This is the front one of two counter-rotating floor brushes in a robot vacuum; its axis runs 15.8 mm above the floor, and it must sweep grit and hair off hard floor and carpet at 1,200 rpm with up to 0.2 N m. Seen from the gear side it turns anticlockwise, so that it sweeps the floor rearward, toward the other brush. The chamber allows a radius of 17 mm and is 146 mm long from the gear-side wall, where a hexagonal dog 5 mm across flats stands out by 8 mm; a steel hexagon shaft of the same size, starting 9 mm from that wall, carries the brush to its far bearing. Owners pull the brush out to clean it. One is needed per robot, 200,000 a year, at low cost.

Dog and shaft share one hexagon, so a constant section can fit both. That allows an extruded TPU profile cut to 144.5 mm, with no mould and any length from the same die. TPU is soft enough to wipe and stands the wear.

The fins reach 16.8 mm from the axis. That wipes the floor 1 mm deep and stays inside the 17 mm chamber. There are six, each about 1.8 mm thick at the root and 1.4 mm at the tip. They lean by about 26°, clockwise seen from the gear side, so that their tips trail and the floor's drag bends them easily. If the tips led, the drag would push along the fins and prop them up. The section is constant, so the brush also fits turned end for end, and then its tips would lead. At assembly the shaft with its bearing must therefore go into the end from which the fins are seen to lean anticlockwise; the other end goes on the dog.

The core is 21 mm across. Three hollow chambers in it save material and let the section cool evenly. The brush slides about 7 mm onto the dog and pulls off again by hand. An extrusion has straight fins, which strike the floor along their whole length at once; I accept that noise for the price.

The part in CadQuery (millimetres):

```python
"""Front brush. As drawn, z = 0 is its far end, and z runs toward the gear-side wall, 1 mm short of which it ends."""

import math
import cadquery as cq

BRUSH_D = 33.6
BRUSH_X = (-79.5, 65)
HEX = 5


def polar(r, angle, centre=(0, 0)):
    return centre[0] + r * math.cos(math.radians(angle)), centre[1] + r * math.sin(math.radians(angle))


def brush(fins):
    length = BRUSH_X[1] - BRUSH_X[0]
    hub = cq.Workplane("XY").circle(21 / 2).polygon(6, 2 * HEX / math.sqrt(3)).extrude(length)

    apex = polar(1, 60)
    wedge = cq.Workplane("XY").polyline([apex, *(polar(24, a, apex) for a in (0, 60, 120))]).close().extrude(length)
    pocket = (
        cq.Workplane("XY")
        .circle(17.6 / 2)
        .circle(9 / 2)
        .extrude(length)
        .intersect(wedge)
        .edges("|Z")
        .fillet(0.6)
    )
    for k in range(3):
        hub = hub.cut(pocket.rotate((0, 0, 0), (0, 0, 1), 120 * k))

    blade = (
        cq.Workplane("XY")
        .polyline([(9, 2.2), (17.4, -2), (17.4, -3.6), (9, 0.2)])  # leans clockwise, so that its tip trails
        .close()
        .extrude(length)
        .intersect(cq.Workplane("XY").circle(BRUSH_D / 2).extrude(length))
    )
    for k in range(fins):
        hub = hub.union(blade.rotate((0, 0, 0), (0, 0, 1), 360 * k / fins))
    return hub


result = brush(6)
```
